A rotating washer must take up to 10 kN from a shaft shoulder and press it onto a row of balls. Take its front face as zero and measure rearwards.

The 62 balls are 2 mm in diameter, on a 56 mm circle centred 0.7 mm in front of zero. Their load enters the washer inward and rearward, 70° from the radial direction. The shoulder, 55 mm across, bears on the back at 4.6 mm. The washer slides on a 48.96 mm sleeve, must centre itself on the balls, and turns inside a 60 mm housing bore.

A wire ring on the sleeve keeps the washer on during handling: 1.2 mm wire, 50 mm outside when fitted, centred at 2.6 mm. It must spread to 51.36 mm as it goes on. A needle cage, 49.4 to 51.1 mm across its end, runs 0.2 mm in front of zero and needs a face to stop it.

It runs in oil at up to 100 °C. Quantity: 10,000 a year.

Ball contact calls for a hard race, so I use 100Cr6, turned from tube, hardened to 61 HRC and ground.

The 49.06 mm bore gives 0.10 mm of play on the sleeve, enough for the washer to centre on the balls. Its 59.4 mm rim leaves 0.3 mm a side in the housing.

The groove radius is 1.08 mm, 0.54 of the ball's diameter. The load leans inward, so the only shoulder is on the inside; outside, the floor runs flat to the rim and gives the wheel free access. The flat front face inside the groove stops the needle cage.

A recess in the back, 51.6 mm across and 2.6 mm deep, hides the wire ring and leaves 0.12 mm a side when it spreads. A 0.4 mm chamfer at the recess floor meets the wire and pushes it into its groove. Outside the recess, the shoulder bears on a band from 52 to 55 mm: 10,000 / 252 mm² = 40 MPa.

The model, in CadQuery:

```python
"""Thrust washer."""

import math

import cadquery as cq

BALL_D = 2
BALL_CIRCLE = 56
BALL_Z = 16.7
GROOVE_R, GROOVE_DEPTH, CONTACT_ANGLE = 1.08, 0.3, math.radians(70)  # the line of contact leans toward the shaft's shoulder
CONTACT = cq.Vector(-math.cos(CONTACT_ANGLE), math.sin(CONTACT_ANGLE))
GROOVE_SHIFT = CONTACT * (GROOVE_R - BALL_D / 2)  # groove's centre to ball's centre
RACE_GAP = BALL_D - 2 * GROOVE_DEPTH
EDGE = 0.2
WASHER_D, WASHER_W, WASHER_Z = 59.4, 4.6, BALL_Z + RACE_GAP / 2  # it clears the housing's bore by 0.6
WASHER_BORE = 49.06  # 49 E7: it slides on the sleeve and centres on the balls
RECESS_D, RECESS_DEPTH, RECESS_FILLET, RECESS_EDGE = 51.6, 2.6, 0.5, 0.4  # room to spread the snap ring
WASHER_GROOVE = cq.Vector(BALL_CIRCLE / 2, BALL_Z - WASHER_Z) - GROOVE_SHIFT
WASHER_FLOOR = WASHER_GROOVE.y + GROOVE_R


def corners(body, *places):
    """The round edges of a turned body at these (diameter, height) places."""
    return body.edges("%CIRCLE").filter(
        lambda e: any(abs(e.radius() - d / 2) < 1e-3 and abs(e.Center().z - z) < 1e-3 for d, z in places)
    )


# Ball groove with its shoulder inside; its floor runs out flat to the rim
groove_start = WASHER_GROOVE.x - math.sqrt(GROOVE_R**2 - WASHER_GROOVE.y**2)
groove_middle = WASHER_GROOVE + CONTACT * GROOVE_R

washer = (
    cq.Workplane("XZ")
    .moveTo(WASHER_BORE / 2, 0)
    .lineTo(groove_start, 0)
    .threePointArc((groove_middle.x, groove_middle.y), (WASHER_GROOVE.x, WASHER_FLOOR))
    .lineTo(WASHER_D / 2, WASHER_FLOOR)
    .lineTo(WASHER_D / 2, WASHER_W)
    .lineTo(RECESS_D / 2, WASHER_W)
    .lineTo(RECESS_D / 2, WASHER_W - RECESS_DEPTH)
    .lineTo(WASHER_BORE / 2, WASHER_W - RECESS_DEPTH)
    .close()
    .revolve(360, (0, 0, 0), (0, 1, 0))
)
washer = corners(
    washer, (WASHER_BORE, 0), (WASHER_D, WASHER_FLOOR), (WASHER_D, WASHER_W), (RECESS_D, WASHER_W)
).chamfer(EDGE)
washer = corners(washer, (WASHER_BORE, WASHER_W - RECESS_DEPTH)).chamfer(RECESS_EDGE)
washer = corners(washer, (RECESS_D, WASHER_W - RECESS_DEPTH)).fillet(RECESS_FILLET)

result = washer
```
